We steer a 100 W infrared beam with small round mirrors, each turning it by 90 degrees. Design the holder that carries one mirror and can be tilted.

- Mirror: 25 mm diameter, 3 thick. A replacement must put its reflecting face back in the same plane.
- A screwed cap, M28 x 1, presses on the mirror's back.
- Three M3 thumb screws pass through the holder into a block in front, on a radius of 18.5 mm at 0, 128 and 232 degrees. Their heads bear on the holder's back; springs of 5.5 mm diameter round them push on its front.
- The screws are 30 long and the block is 7.5 mm away, so the holder may be 14 mm thick at most.
- Must pass a beam 12 mm wide, arriving at 45 degrees.
- Smoke nearby. 1,200 a year.

The reflecting face rests on a lip at the front, and the cap pushes from behind. So the lip fixes the plane, whatever the next mirror's thickness. Lip, 25.2 mm pocket and M28 x 1 thread are turned in one chucking, which keeps them square to each other.

The window is 23 mm, leaving 1 mm of lip under the mirror's edge. The lip is 1.5 mm thick and shades a slanting beam on both ways, so (23 - 2 x 1.5) x cos 45° = 14 mm passes.

An outside diameter of 46 mm leaves 2.8 mm of metal on each side of the three 3.4 mm screw holes, between thread and rim, and gives the springs a full seat. The holes' 0.4 mm of play lets the holder tilt. It is 12 mm thick, 6.9 of it thread.

6061 turns quickly and carries heat away from the mirror. It is black anodised.

The part in CadQuery (millimetres):

```python
"""Mirror cell. The mirror's face lies on z = 0; thread M28 x 1."""

import math

import cadquery as cq

CLEAR = {3: 3.4, 4: 4.5, 5: 5.5, 16: 17.5}
MIRROR_D = 25
CELL_D, CELL_WINDOW, CELL_LIP, CELL_BACK, CELL_THREAD = 46, 23, 1.5, 10.5, 28
ADJUSTER_R = 18.5
ADJUSTER_ANGLES = (0, 128, 232)


def turned(*profile):
    """A revolve about z of a closed profile of (radius, z)."""
    return cq.Workplane("XZ").polyline(profile).close().revolve(360, (0, 0), (0, 1))


ADJUSTERS = [(ADJUSTER_R * math.cos(math.radians(a)), ADJUSTER_R * math.sin(math.radians(a))) for a in ADJUSTER_ANGLES]
CELL_SEAT = 2
CELL_PROFILE = [(CELL_WINDOW / 2, -CELL_LIP), (CELL_D / 2, -CELL_LIP), (CELL_D / 2, CELL_BACK), (CELL_THREAD / 2, CELL_BACK), (CELL_THREAD / 2, CELL_SEAT + 1.6),
                (CELL_THREAD / 2 - 0.5, CELL_SEAT + 1.6), (CELL_THREAD / 2 - 0.5, CELL_SEAT), (MIRROR_D / 2 + 0.1, CELL_SEAT), (MIRROR_D / 2 + 0.1, 0), (CELL_WINDOW / 2, 0)]

cell = (
    turned(*CELL_PROFILE)
    .faces(">Z")
    .workplane(origin=(0, 0, 0))
    .pushPoints(ADJUSTERS)
    .hole(CLEAR[3])
)

result = cell
```
